- Purpose: close the end of a power strip's housing where the supply cord enters, and fill the last stretch of its front.
- Datum: housing end x = 0, inside toward -x; housing back z = 0; centreline y = 0.
- Housing: a channel 38.4 mm wide inside, floor at z = 1.3, front at z = 43. Lips at z = 37.3 to 38.5 reach in to y = ±14.45, with beads up to z = 40. Above the lips the channel is 39.2 mm wide. Screw ports of 2.4 mm radius stand at y = ±16.5, z = 10.5 and 32.5, on necks 3.2 mm high from the side walls. Guides for a circuit board reach in to y = ±17.8, from the floor to z = 3.5 and from z = 5.1 to 6.3.
- Outside: a rack ear covers the end down to z = 4.5, except for an opening 25 mm wide below z = 30.5, where a finger can press.
- Front neighbour: a module ends at x = -11.9. Its recess is 28.3 wide and 1.4 deep, from z = 40.2 to 41.6.
- Inside: earth nuts reach x = -2.16 at y = -8.8. A rigid strain relief has a flat at x = -4.1, y = 5.3, up to z = 8.
- Mains wiring behind it; dry rooms.
- 30,000 a year.

The cap insulates and fills a shaped hole, so it is moulded in flame-retardant PC-ABS. It needs no screws: the housing's profile locates it and the ear shuts it in.

Its plate follows the profile with 0.2 mm of play. The earth nuts set its thickness: 2 mm leaves them 0.16 mm. The foot stops 0.6 mm above the floor, which gives the gate's vestige room on that edge.

A finger through the ear's opening could push the foot inward. A rib 1.4 mm wide and 20 mm tall therefore reaches to 0.3 mm from the strain relief and stops on it.

At the front the cap extends 11.7 mm inward, 2.8 mm thick, leaving a 0.2 mm seam. A tongue 28 mm wide, 1.4 mm long and 1.15 mm thick enters the module's recess. The only straight gaps that the seam leaves to the wiring are 0.45 mm long and 0.2 mm wide, one between each end of the tongue and the lip beside it. The gap under the foot is straight too, and the ear doesn't cover it: it is 0.6 mm high, or 0.8 mm if the cap rises by its play. A 1 mm wire can't enter any of them.

The face's draft lifts its underside by 0.08 mm at the inner end. A tongue that starts at the undrafted level, z = 40.2, would stay that much lower, an undercut for a core that draws along x. The tongue's underside therefore lies 0.1 mm higher, at z = 40.3.

The model, in CadQuery:

```python
"""Cord cap. Its rib bears on the strain relief."""

import cadquery as cq

BODY_L, BODY_H, RIM, CORNER_R = 432, 43, 0.9, 0.4
BODY_W = 41
WALL, LIP_T, LIP_PLAY, BEAD_H, GUIDE_W = 1.3, 1.2, 0.2, 1.5, 1.4
PORT_Y, PORT_PITCH = 16.5, 22
PORT_R, PORT_NECK = 2.4, 3.2
OUTLETS, PITCH, SEAM, BLANK_CAP_L = 10, 37.8, 0.2, 4.4
FACE_T = 2.8
PLAY = 0.25
DRAFT = 0.5
LAP_L = 1.4
LAP_W = 28
LAP_T = 1.15
LAP_RISE = 0.1  # keeps the tongue above the face's drafted underside, so that the core can draw along x
CAP_T, CAP_RIB_H = 2, 20
GATE_ROOM = 0.6
BOX_W = 28.4
WEB_T = 1.4
BOARD_T = 1.2
BOARD_Z = 3.7
CORD_AT = (205, 5.3)
BUSH_FLATS = 14
FACE_W = BODY_W - 2 * (RIM + PLAY)
LIP_Y = BOX_W / 2 + PLAY
CAP_FOOT = WALL + GATE_ROOM  # the caps' gated edge stands clear of the housing's floor
CORD_CAP_L = BODY_L - BLANK_CAP_L - (OUTLETS + 1) * PITCH
PORTS = [(y, (BODY_H + z) / 2) for y in (-PORT_Y, PORT_Y) for z in (-PORT_PITCH, PORT_PITCH)]


def housing_section():
    """The extruded channel without its ribs and screw ports: beaded lips for the modules, guides for the board."""
    outside, inside, bead_top = BODY_W / 2, BODY_W / 2 - WALL, BODY_H - FACE_T - LIP_PLAY
    lip_top, guide_y = bead_top - BEAD_H, inside - GUIDE_W
    slot_floor, slot_roof = BOARD_Z - LIP_PLAY, BOARD_Z + BOARD_T + LIP_PLAY
    half = [(outside, 0), (outside, BODY_H), (outside - RIM, BODY_H), (outside - RIM, lip_top),
            (LIP_Y + LIP_T, lip_top), (LIP_Y + LIP_T, bead_top), (LIP_Y, bead_top), (LIP_Y, lip_top - LIP_T), (inside, lip_top - LIP_T),
            (inside, slot_roof + LIP_T), (guide_y, slot_roof + LIP_T), (guide_y, slot_roof), (inside, slot_roof),
            (inside, slot_floor), (guide_y, slot_floor), (guide_y, WALL)]
    other_half = [(-y, z) for y, z in reversed(half)]
    return cq.Sketch().polygon(half + other_half + half[:1]).vertices().fillet(CORNER_R).reset()


def tongue(x):
    """It reaches along -x under the next piece of the face, and closes the seam."""
    return (
        cq.Workplane("XY", origin=(x - LAP_L, 0, BODY_H - FACE_T + LAP_RISE))
        .box(LAP_L, LAP_W, LAP_T, centered=(False, True, False))
    )


def make_cap(length, reach):
    """A plate inside the housing's end, behind the ear. Its top fills the face along -x; a rib of that reach stops its foot."""
    channel = (
        cq.Workplane("YZ")
        .placeSketch(housing_section().wires().offset(LIP_PLAY).reset().clean())
        .extrude(-CAP_T)
    )
    ports = cq.Workplane("YZ").pushPoints(PORTS).circle(PORT_R + PLAY).extrude(-CAP_T)
    neck_y = (PORT_Y + BODY_W / 2) / 2
    necks = (
        cq.Workplane("YZ")
        .pushPoints([(neck_y if y > 0 else -neck_y, z) for y, z in PORTS])
        .rect(BODY_W / 2 - PORT_Y, PORT_NECK + 2 * LIP_PLAY)
        .extrude(-CAP_T)
    )
    plate = (
        cq.Workplane("YZ", origin=(0, 0, (CAP_FOOT + BODY_H) / 2))
        .rect(FACE_W, BODY_H - CAP_FOOT)
        .extrude(-CAP_T)
        .cut(channel)
        .cut(ports)
        .cut(necks)
    )
    face = (
        cq.Workplane("YZ", origin=(-CAP_T, 0, BODY_H - FACE_T / 2))
        .rect(FACE_W, FACE_T)
        .extrude(CAP_T - length, taper=DRAFT)
    )
    rib = (
        cq.Workplane("YZ", origin=(-CAP_T, CORD_AT[1], CAP_FOOT + PLAY + CAP_RIB_H / 2))
        .rect(WEB_T, CAP_RIB_H)
        .extrude(CAP_T - reach + PLAY, taper=DRAFT)
    )
    return plate.union(face).union(rib)


length = CORD_CAP_L - SEAM / 2
cap = make_cap(length, BODY_L / 2 - CORD_AT[0] - BUSH_FLATS / 2).union(tongue(-length))

result = cap
```
